- Widens a pool vacuum's suction path to the left. It goes on sideways and comes off without tools.
- Datum: floor under the head's centre; x outward, y forward, z up (mm).
- Head's channel stub: ends at x = 106, walls 2.5 to 2.7 thick, skirts up to z = 12.8, inside roof 35.5 high, mouth from y = −43.5 to 65.5.
- Sockets at x = 86: y −69.7 to −48.4, z 12.8 to 26, 19 deep; and y 70.5 to 76.8, z 16 to 25, through a 3.5 mm wall.
- Slot in the stub's roof: x 87 to 92, y −8 to 31.
- Ledges on the stub: undersides at z = 26.1 (y −49.5 to −36) and z = 20 (y 60 to 70.1).
- Carries two 38 mm wheels, 16 wide, on 6 mm axles with 26 mm shoulders, and a 40 g bar under a 20.6 by 54.4 cover.
- Path: to x = 225 or more; floors dished to 3 m radius.
- 20,000 a year.

A wing that follows a dished floor and clips on by hand should be soft throughout, so it is one TPU moulding with walls of about 2.5 mm.

The channel continues the head's section and narrows to about 62 mm at the tip, where less water flows. It stays open to x = 255. Its skirts are 10 mm above the floor, and three 1.8 mm slits in each let the wing bend.

At the root, a ridged collar slips over the stub. Two tongues enter the sockets, and a ramped tab rides up and drops about 2.5 mm into the slot. To free the wing, the tab must rise about 2.4 mm, and a fingertip does not reach that far from below into a slot 5 mm wide. The collar's first ridge therefore stands 12 mm higher over the tab, for 30 mm of its length, as a grip 4 mm thick. Finger and thumb lift the tab out by it, without a tool; the head's duct is 20 mm away, which leaves room for a fingertip. The lift bends the collar's roof, 25 mm wide and about 5 mm thick (second moment 260 mm⁴), over some 45 mm on each side of the grip. At a modulus of 50 MPa that takes 2 × 12 × 50 × 260 × 2.4 / 45³ = 8 N. A pinch of 40 N at a friction of 0.4 lifts 2 × 0.4 × 40 = 32 N, which leaves enough for the thinner roof beyond the collar. Shelves under the two ledges keep the collar from rocking far enough to release it.

At the tip, two plates 26 mm over their outer faces carry the axles. Bosses leave each wheel 0.1 mm of play on each side. A trough between the plates takes the bar, and mudguards arch over the wheels.

The model, in build123d:

```python
"""Left wing. It is drawn as a right wing, with x outward, and mirrored at the end, so it lies at negative x."""

import math
from functools import cache
from build123d import *

WALL = 2.5
DRAFT = 1.0
LEAST_DRAFT = 0.6
PLAY = 0.3
SPAN = 510
SOLE = 10  # underside of the skirts above the floor
FOOT_X = 106
DECK_X = 86
CHANNEL = [(62, -50.5, -39, 36, 61.5, 67, 6), (FOOT_X, -43.5, -32, 35.5, 60, 65.5, 6), (141, -37, -26, 33.8, 57, 62, 4.5), (172, -30, -20, 32.7, 51, 56, 4.5),
           (203, -24, -15, 32, 44, 48.5, 3.5), (228, -20.5, -12, 32, 39, 43.5, 0.5), (SPAN / 2, -19, -11, 31.6, 37.5, 42, 0.5)]
KNEE = 28
SKIRT_REAR, SKIRT_FRONT = -74.5, 82
RAIL_Y, RAIL_Z, SOCKET_X = -72.5, 28.8, 67  # box that takes a wing's rear tongue
FRONT_SOCKET = (70.5, 76.8, 16, 25)  # y and z of the socket for a wing's front tongue
LATCH = (87, 92, -8, 31)  # x and y of the slot for a wing's tab
LEDGES = [(-49.5, -36, 26.1, 28.7), (60, 70.1, 20, 22.7)]  # y and z of the two ledges on each stub that hold a wing's collar down
WING_LIFT = 6
WING_SKIRT = [(FOOT_X + PLAY, SKIRT_REAR), (120, SKIRT_REAR, 6), (141, -57, 20), (225, -29.5), (225, 53), (172, 67.5, 200), (FOOT_X + PLAY, SKIRT_FRONT)]
SLITS, SLIT_W = (141, 172, 203), 1.8
COLLAR_X, COLLAR_END, RIDGE_W, RIDGE_PITCH, RIDGE_H = DECK_X + 0.5, 111.5, 4.6, 6.8, 2.4
COLLAR_ARCH = [(-62, 31), (-44, 41), (-18, 44.5), (15, 44.8), (38, 42.8), (62, 37.2), (76, 27.5), (82, 13)]
TAB_Z, TAB_RAMP = 35.9, 35  # the tab rides up its ramp onto the foot and drops 2.5 into the slot
TAB_GRIP = (4, -3.5, 26.5, 57)  # thickness, y and top of the grip on the first ridge, by which the tab is lifted out
SHELF_X, SHELF_GAP, SHELF_H = 97, 1.7, 5  # the collar's shelves reach in under the ledges, and meet them when it has rocked by WING_LIFT
SHOE_Z = 30  # top of the block at the collar's rear end
CARRIER_X, CARRIER_T = (224, 250), 2.6  # outside faces
CARRIER_ENDS, CARRIER_HORN, CARRIER_TOP = (-59, 81), 34, 47.5
WHEEL_YS = (-43, 65)
WHEEL_D = 38
BEARING, BEARING_GAP = (6, 19, 6), 4  # stainless 626-2RS
AXLE_D = 5.97
TROUGH_Z, GUARD_END = 34.7, 1.5  # each mudguard ends this far beyond its axle, between two horns


def slope(angle):
    return math.tan(math.radians(angle))


def outline(points, inset=0):
    """A face in the XY plane through corners (x, y) or (x, y, radius), moved in by inset."""
    if sum(a[0] * b[1] - b[0] * a[1] for a, b in zip(points, points[1:] + points[:1])) < 0:
        points = points[::-1]
    spots, corners, edges = [Vector(*p[:2]) for p in points], [], []
    for before, spot, after, point in zip(spots[-1:] + spots, spots, spots[1:] + spots[:1], points):
        a, b = (spot - before).normalized(), (after - spot).normalized()
        spot = spot + Vector(-a.Y - b.Y, a.X + b.X) * (inset / (1 + a.dot(b)))
        turn = math.atan2(a.cross(b).Z, a.dot(b))
        radius = point[2] - inset * math.copysign(1, turn) if len(point) > 2 else 0
        leg = radius * math.tan(abs(turn) / 2)
        corners.append((spot - a * leg, spot + (b - a).normalized() * (radius / math.cos(turn / 2) - radius), spot + b * leg) if radius > 0 else (spot,))
    for corner, following in zip(corners, corners[1:] + corners[:1]):
        if len(corner) == 3:
            edges.append(Edge.make_three_point_arc(*corner))
        edges.append(Edge.make_line(corner[-1], following[0]))
    return Face(Wire(edges))


def oblong(x0, x1, y0, y1, radius=0):
    return [(*p, radius) if radius else p for p in ((x0, y0), (x1, y0), (x1, y1), (x0, y1))]


def bowed(*runs):
    """A face from runs of points: two make a line, three an arc, more a spline; lines join the runs."""
    edges = []
    for run, following in zip(runs, runs[1:] + runs[:1]):
        spots = [Vector(*p) for p in run]
        if len(run) > 1:
            edges.append(Edge.make_line(*spots) if len(run) == 2 else Edge.make_three_point_arc(*spots) if len(run) == 3 else Edge.make_spline(spots))
        if (spots[-1] - Vector(*following[0])).length > 1e-6:
            edges.append(Edge.make_line(spots[-1], following[0]))
    face = Face(Wire(edges))
    return face if face.normal_at().Z > 0 else -face


def at_x(x):
    return Plane.YZ.offset(x)


def at_y(y):
    return Plane.XZ.offset(-y)


def at_z(z):
    return Plane.XY.offset(z)


def spanned(*faces, ruled=True):
    return Solid.make_loft([face.outer_wire() for face in faces], ruled)


def drafted(points, plane, height, angle=DRAFT):
    """An outline raised from a plane, leaning in by the draft angle."""
    return spanned(plane * outline(points), plane.offset(height) * outline(points, abs(height) * slope(angle)))


def turned(points, place=Location()):
    """A profile (r, z) turned about z."""
    return place * Solid.revolve(Plane.XZ * outline(points), 360, Axis.Z)


def peg(d, z0, z1, place=Location(), angle=LEAST_DRAFT):
    """A round boss or core pin, d across at z0 and thinner at z1."""
    return turned([(0, z0), (d / 2, z0), (d / 2 - abs(z1 - z0) * slope(angle), z1), (0, z1)], place)


def block(x0, x1, y0, y1, z0, z1):
    return Solid.make_box(x1 - x0, y1 - y0, z1 - z0, Plane((x0, y0, z0)))


def across(face, x0, x1):
    """A sketch (y, z) drawn out along x."""
    return Solid.extrude(at_x(x0) * face, (x1 - x0, 0, 0))


def along_x(y, z):
    return Location((0, y, z), (0, 90, 0))


def channel(x):
    """The row of CHANNEL at any x."""
    a, b = next(((a, b) for a, b in zip(CHANNEL, CHANNEL[1:]) if x <= b[0]), CHANNEL[-2:])
    return [u + (v - u) * (x - a[0]) / (b[0] - a[0]) for u, v in zip(a[1:], b[1:])]


def hat(x, wall=0, foot=SOLE):
    """The channel's section at x, grown by wall and carried down to foot."""
    rear_lip, rear_roof, roof, front_roof, front_lip, fall = channel(x)
    low = foot + wall
    rear, front = (rear_lip + (rear_roof - rear_lip) * (low - SOLE) / (roof - SOLE), front_lip + (front_roof - front_lip) * (low - SOLE) / (roof - fall - SOLE))
    return at_x(x) * outline([(rear, low), (rear_roof, roof, 1), (front_roof - KNEE, roof), (front_roof, roof - fall, 1), (front, low)], -wall)


def slice_x(x0, x1, z=SOLE, angle=LEAST_DRAFT):
    """All between two planes across the wing, which close in toward the top."""
    lean = slope(angle)
    return Solid.extrude(at_y(100) * outline([(x0 - z * lean, 0), (x1 + z * lean, 0), (x1 - (55 - z) * lean, 55), (x0 + (55 - z) * lean, 55)]), (0, -200, 0))


def collar_arch(x0, x1, drop):
    arch = [(y + drop * (10 - y) / 90, z - drop * (z > 20)) for y, z in COLLAR_ARCH]
    return across(bowed(arch, [(arch[-1][0] + 0.1, SOLE)], [(arch[0][0] - 0.4, SOLE)]), x0 - 1, x1 + 1) & slice_x(x0, x1)


def carrier_outline():
    rear, front = CARRIER_ENDS
    low = SOLE - 1.5
    return bowed([(rear + 11, low), (rear + 6.5, low + 1.5), (rear + 4, low + 6)], [(rear, CARRIER_HORN), (rear + 5, CARRIER_HORN + 5), (rear + 13, CARRIER_HORN + 8.4)],
                 [(rear + 13, CARRIER_HORN + 8.4), ((rear + front) / 2, CARRIER_TOP), (front - 13, CARRIER_HORN + 8.4)],
                 [(front - 13, CARRIER_HORN + 8.4), (front - 5, CARRIER_HORN + 5), (front, CARRIER_HORN)],
                 [(front - 4, low + 6), (front - 6.5, low + 1.5), (front - 11, low)],
                 [(front - 30, low)], [(front - 33, SOLE)], [(rear + 33, SOLE)], [(rear + 30, low)])


def carrier_slice():
    return slice_x(CARRIER_X[0], CARRIER_X[1] + 2, WHEEL_D / 2) & block(0, CARRIER_X[1], -100, 100, 0, 55)


def trough():
    """The hollow on top of the carrier; it dips between each mudguard and the channel's roof"""
    rear, front = WHEEL_YS
    section = bowed([(rear - GUARD_END - 0.3, 55)], [(rear - GUARD_END, 42), (rear + 12, 38.4), (rear + 21.4, 27)],
                    [(rear + 24.6, 27)], [(rear + 28.4, TROUGH_Z)], [(front - 24, TROUGH_Z)], [(front - 23.2, 29)],
                    [(front - 20.6, 29), (front - 12, 38.4), (front + GUARD_END, 42)], [(front + GUARD_END + 0.3, 55)])
    return across(section, *CARRIER_X) & slice_x(CARRIER_X[0] + CARRIER_T, CARRIER_X[1] - CARRIER_T, TROUGH_Z, -LEAST_DRAFT)


def wing_channel():
    return spanned(*(hat(x, 0, SOLE - 3) for x in (FOOT_X - 1, *(row[0] for row in CHANNEL[2:-1]), SPAN / 2 + 1)))


def collar_rooms():
    """The collar's seat on the body's stub, and the hollows of its shoe and its front end."""
    low = SOLE - 1
    hollows = [[(SKIRT_REAR + 3.4, low), (SKIRT_REAR + 3.8, SHOE_Z - 3.4, 4), (-60, SHOE_Z - 3.4), (-43, 35.4), (-28, 37.4), (-27, low)],
               [(48, low), (49, 33.4), (60, 31.8), (71.5, 23.8), (76.4, low)]]
    return [spanned(hat(COLLAR_X - 1, WALL + 0.5, low), hat(FOOT_X + PLAY, WALL + 0.3, low)), block(COLLAR_X - 1, FOOT_X + PLAY, -90, 95, low, SOLE + WALL + PLAY),
            *(across(outline(points), COLLAR_X, FOOT_X) & slice_x(COLLAR_X + 3, FOOT_X - 1) for points in hollows)]


def ledge_ways():
    """The ways along which the stub's ledges slide into the collar, over its shelves."""
    (y0, y1, rear, _), (y2, y3, front, _) = LEDGES
    sections = [[(y0 - 0.6, rear - SHELF_GAP), (y1 - 1, rear - SHELF_GAP), (y1 - 1, 36.9), (-43, 36.1), (y0 - 0.6, 32.4)],
                [(y2 + 2, front - SHELF_GAP), (y3 + 0.45, front - SHELF_GAP), (y3 + 0.45, 25.2), (y2 + 2, 31.1)]]
    return [drafted(section, at_x(COLLAR_X), FOOT_X + PLAY - COLLAR_X, LEAST_DRAFT) for section in sections]


def collar_shelves():
    shelves = [drafted(oblong(SHELF_X, FOOT_X + 1, y0, y1), at_z(z - SHELF_GAP + 0.4), -SHELF_H - 0.4) for y0, y1, z, _ in LEDGES]
    return [shelf - spanned(hat(COLLAR_X - 1, WALL + 0.5, SOLE - 1), hat(FOOT_X + 2, WALL + 0.3, SOLE - 1)) for shelf in shelves]


def wheel_wells():
    """Each is arched under its mudguard, and open to the top beyond it."""
    r, z = WHEEL_D / 2 + 1.2, WHEEL_D / 2
    gap = slice_x(CARRIER_X[0] + CARRIER_T, CARRIER_X[1] - CARRIER_T, z)

    def section(y, out):
        runs = [[(-r - 0.3, 0)], [(-r, z + 0.5), (-r * math.sqrt(0.5), z + r * math.sqrt(0.5)), (GUARD_END - 0.1, z + r)],
                [(GUARD_END, 42)], [(GUARD_END + 0.3, 55)], [(r, 55)], [(r + 0.6, 0)]]
        return bowed(*([(y + out * u, v) for u, v in run] for run in runs))

    return [across(section(y, out), *CARRIER_X) & gap for y, out in zip(WHEEL_YS, (-1, 1))]


def axle_holes():
    return [peg(AXLE_D + 0.03, CARRIER_X[0] - 0.5, SPAN / 2 + 1, along_x(y, WHEEL_D / 2), 0) for y in WHEEL_YS]


def wing_slits():
    def slit(x):
        roof, fall = channel(x)[2] - 0.8, channel(x)[5]
        return across(outline([(-90, 0), (-90, roof), (0, roof), (20, roof - fall), (95, roof - fall), (95, 0)]), x - 2, x + 2) & slice_x(x - SLIT_W / 2, x + SLIT_W / 2)

    return [slit(x) for x in SLITS]


@cache
def make_right_wing():
    """A soft channel with slit skirts, a ridged collar at its root and the wheel carrier at its tip."""
    inner, outer = CARRIER_X[0] + CARRIER_T, CARRIER_X[1] - CARRIER_T
    with BuildPart() as wing:
        loft([hat(x, WALL + 0.1) for x in (FOOT_X + PLAY, *(row[0] for row in CHANNEL[2:]))], ruled=True)
        extrude(at_z(SOLE) * outline(WING_SKIRT), WALL)
        # collar: three ridges and a lower band, and a shoe at the rear
        add(collar_arch(COLLAR_X - 1, COLLAR_END - 1, RIDGE_H))
        add([collar_arch(COLLAR_X + k * RIDGE_PITCH - (k == 0), COLLAR_X + k * RIDGE_PITCH + RIDGE_W, 0) for k in range(3)])
        add(collar_arch(FOOT_X + 1, COLLAR_END, RIDGE_H / 2))
        add(across(outline([(SKIRT_REAR + 0.1, SOLE), (SKIRT_REAR + 0.5, SHOE_Z, 7), (-42, SHOE_Z), (-42, SOLE)]), COLLAR_X, COLLAR_END + 1)
            & slice_x(COLLAR_X - 1, COLLAR_END + 0.5))
        # grip over the tab; it starts inside the collar, and the split trims it flush
        thick, y0, y1, top = TAB_GRIP
        add(drafted(oblong(COLLAR_X - 2, COLLAR_X + thick, y0, y1, 1), at_z(40), top - 40))
        split(bisect_by=at_x(COLLAR_X))
        # carrier: two arched plates with the trough and the mudguards between them
        add(across(carrier_outline(), CARRIER_X[0] - 1, CARRIER_X[1]) & carrier_slice())
        add([trough(), wing_channel(), *collar_rooms(), *wheel_wells(), *wing_slits()], mode=Mode.SUBTRACT)
        add(collar_shelves())
        add(ledge_ways(), mode=Mode.SUBTRACT)
        hub = (outer - inner - BEARING_GAP) / 2 - BEARING[2] - 0.1
        add([peg(9.8, x - way * 0.2, x + way * hub, along_x(y, WHEEL_D / 2), 5) for y in WHEEL_YS for x, way in ((inner, 1), (outer, -1))])
        add(axle_holes(), mode=Mode.SUBTRACT)
        # two tongues and the latch tab
        rear, low, high, tip = RAIL_Y + WALL + 0.5, SOLE + WALL + 1, RAIL_Z - WALL - 0.5, SOCKET_X + 1
        end = oblong(rear + 0.5, -52, low + (COLLAR_X - tip) * slope(WING_LIFT + 0.5), high - 0.3, 3.4)
        loft([at_x(COLLAR_X) * outline(oblong(rear, -51, low, high, 3.4)), at_x(tip) * outline(end)], ruled=True)
        add(spanned(at_x(tip) * outline(end, 2.6), at_x(COLLAR_X) * outline(end, 2.9)), mode=Mode.SUBTRACT)
        add(drafted(oblong(FRONT_SOCKET[0] + PLAY, FRONT_SOCKET[1] - PLAY, FRONT_SOCKET[2] + 0.9, FRONT_SOCKET[3] - PLAY), at_x(COLLAR_X), -6, 3))
        ramp = [(LATCH[0], TAB_Z + 4), (LATCH[0], TAB_Z + 2.6), (LATCH[0] + 2.6 / slope(TAB_RAMP), TAB_Z), (LATCH[1], TAB_Z), (LATCH[1], TAB_Z + 4)]
        tab = drafted(oblong(LATCH[0] + PLAY, LATCH[1] - PLAY, LATCH[2] + PLAY, LATCH[3] - PLAY), at_z(TAB_Z + 3.6), -4, 1)
        add(tab & Solid.extrude(at_y(LATCH[2]) * outline(ramp), (0, LATCH[3] - LATCH[2], 0)))
    return wing.part


@cache
def make_left_wing():
    with BuildPart() as wing:
        add(make_right_wing())
        mirror(about=Plane.YZ, mode=Mode.REPLACE)
    return wing.part


result = make_left_wing()
```
